A robot arm's shoulder motor lies across a turntable. Design the piece that carries it. Datum: the motor's level axis at mid-length, over the turntable's centre; left and right as seen from the front.

- Motor: 57 mm across, with a 62 mm head from 6 mm right of the middle; goes in from above. M4 threads 60° either side of straight down, at the middle and 11 mm left.
- Turntable: face 35 mm below; 10 mm pilot, 2 mm high; four M4 on a 42 mm circle, at 45° to the motor's axis; 3 mm dowel 21 mm left.
- A 4 mm stop pin points down, 16.3 mm forward and 23.3 mm left.
- Motor's plug: 16 mm wide, low at the rear, beyond 19.5 mm left.
- Room: fork cheeks 66 mm apart; the arm sweeps beyond 35.5 mm radius, from 26° below level at the rear over the top to 35° below at the front.
- Torque 37 N m at peak. Five a year.

The motor's housing is round and stiff already, so I cradle it from below and leave the top open for it to go in. A full ring could stay inside the arm's sweep, but it would need more metal, and the motor would have to go in from one end.

The cradle is milled from 6061 from both ends: a 57 mm bore, opened to 62.1 mm for the head. The step between them stays 0.2 mm clear of the head, so the screws set the motor's place endwise. Two wings rise to flat facets 34 mm from the axis, inside the arm's sweep, and take four sunk M4 screws. At 28.5 mm radius, 37 N m puts 37 / 0.0285 / 4 = 325 N on each.

Under the bore 6.5 mm of metal remains, and about 4 mm under the head. The turntable's bolts sit in counterbores 4 mm above the base. They have button heads, 2.2 mm high, which lie below the motor; cap heads, 4 mm high, would meet its 62 mm head. Pilot and dowel holes are reamed, and the stop pin's hole is a press fit. The rear wing is cut away at the left end for the plug. At 62 mm long, the saddle clears each cheek by 2 mm.

CAD program (build123d, mm):

```python
"""Shoulder saddle."""

import math
from collections import namedtuple
from functools import cache
from build123d import *

CLEAR = {2: 2.4, 2.5: 2.9, 3: 3.4, 4: 4.5, 5: 5.5, 6: 6.6, 8: 9}
SINK = 2.24  # ISO 10642 head over thread
LEAD_IN, REAM_ROOM = 0.3, 0.8  # the chamfer at the mouth of each reamed hole, and how much deeper a blind one is drilled
SADDLE_PCD = 42
J1_STOP = (28.5, 125)
Module = namedtuple("Module", "name length head spline pcd gear cup stack motor ratio rated peak stop")  # gear: the spline's two faces; stop: radius, first angle, sweep, depth of its slot
LARGE = Module("Large", length=66, head=62, spline=60, pcd=54, gear=(-14, -19), cup=43, stack=20, motor=0.55, ratio=100, rated=27, peak=37, stop=(27, -7.5, 195, 3))
HOUSING_D = 57
HEAD_END = -27
COVER_T = 3
PILOT_D = 10
DOWEL_D = 3
STOP_PIN = 4
CHAMBER_L = 9.5
SADDLE_ANGLE = 60
SADDLE_SCREW_Z = (-33, -44)
FORK = LARGE.length / 2
SADDLE_BASE, SADDLE_HALF, SADDLE_W, SADDLE_FACET = -35, 23, 62, 34
UP = (0, 0, 1)
DOWN = (0, 0, -1)
BELOW = (Align.CENTER, Align.CENTER, Align.MAX)
SIDES = (1, -1)
CUT = Mode.SUBTRACT


def pair(*points):
    return [(s * x, y) for x, y in points for s in SIDES]


def polar(r, angle):
    return r * math.cos(math.radians(angle)), r * math.sin(math.radians(angle))


def bolt_circle(d):
    return [polar(d / 2, 45 + 90 * k) for k in range(4)]


def on(way, points):
    """Places for holes or screws: z points out of the face."""
    return [Plane(p, z_dir=way).location for p in points]


def on_top(z, points):
    return on(UP, [(x, y, z) for x, y in points])


def under(z, points):
    return on(DOWN, [(x, y, z) for x, y in points])


def within(frame, ats):
    return [frame * at for at in ats]


def radial(r, angle, heights):
    return on((*polar(1, angle), 0), [(*polar(r, angle), z) for z in heights])


def corners(sketch, *points):
    return [sketch.vertices().sort_by_distance(p)[0] for p in points]


def block(xs, ys, zs, mode=Mode.ADD):
    with Locations((sum(xs) / 2, sum(ys) / 2, sum(zs) / 2)):
        Box(abs(xs[1] - xs[0]), abs(ys[1] - ys[0]), abs(zs[1] - zs[0]), mode=mode)


def recess(spots, d, depth):
    with Locations(*spots):
        Cylinder(d / 2, depth, align=BELOW, mode=CUT)


def drill(spots, d, depth):
    recess(spots, d, depth)


def ream(spots, d, depth, blind=False):
    recess(spots, d, depth)
    with Locations(*spots):
        Cone(d / 2, d / 2 + LEAD_IN, LEAD_IN, align=BELOW, mode=CUT)
    if blind:
        recess(spots, round(d - 0.2, 1), depth + REAM_ROOM)


def countersink(spots, m, depth):
    recess(spots, CLEAR[m], depth)
    with Locations(*spots):
        Cone(CLEAR[m] / 2, SINK * m / 2, (SINK * m - CLEAR[m]) / 2, align=BELOW, mode=CUT)


HOUSING_R = HOUSING_D / 2


def rear_face(size):
    return 1 + COVER_T - size.length


SADDLE_BOLTS = bolt_circle(SADDLE_PCD)
SADDLE_DOWEL = (0, SADDLE_PCD / 2)
SADDLE_SEAT, SADDLE_STEP, SADDLE_NOTCH = 4, FORK + HEAD_END - 0.2, FORK + rear_face(LARGE) + CHAMBER_L  # the bolts' seat above its base; along J2, where the head and the plug begin


def saddle_screws():
    return [at for s in SIDES for at in radial(SADDLE_FACET, s * SADDLE_ANGLE - 90, [FORK + z for z in SADDLE_SCREW_Z])]


@cache
def make_shoulder_saddle():
    """Cradles the shoulder motor (J2) on the turntable (J1). The origin is the brief's datum: x points to the rear, y up, and z to the right along the motor's axis."""
    facet = Plane(origin=(*polar(SADDLE_FACET, SADDLE_ANGLE - 90), 0), x_dir=(*polar(1, SADDLE_ANGLE), 0), z_dir=UP)
    wing = [(SADDLE_HALF, SADDLE_BASE), (SADDLE_HALF, -26)] + [tuple(facet.from_local_coords(p))[:2] for p in ((-6.5, 0), (6, 0), (6, 10))]
    base = Pos(0, SADDLE_BASE) * Rot(-90, 0, 0)
    with BuildPart() as saddle:
        with BuildSketch() as section:
            Polygon(*wing, *[(-x, y) for x, y in wing[::-1]], align=None)
            fillet(corners(section, *pair(wing[1])), 6)
            Circle(HOUSING_R, mode=CUT)
        extrude(amount=SADDLE_W / 2, both=True)
        recess(on_top(FORK, [(0, 0)]), LARGE.head + 0.1, FORK - SADDLE_STEP)
        block((0, FORK + 2), (wing[1][1] - 2, 0), (-FORK, SADDLE_NOTCH), CUT)  # room for J2's plug
        drill(within(base, on_top(16, SADDLE_BOLTS)), 8.2, 16 - SADDLE_SEAT)
        drill(within(base, under(0, SADDLE_BOLTS)), CLEAR[4], SADDLE_SEAT)
        ream(within(base, under(0, [(0, 0)])), PILOT_D, 8)
        ream(within(base, under(0, [SADDLE_DOWEL])), DOWEL_D + 0.03, 8)
        ream(within(base, under(0, [polar(*J1_STOP)])), STOP_PIN - 0.02, 14)
        countersink(saddle_screws(), 4, 7)
    return saddle.part


result = make_shoulder_saddle()
```
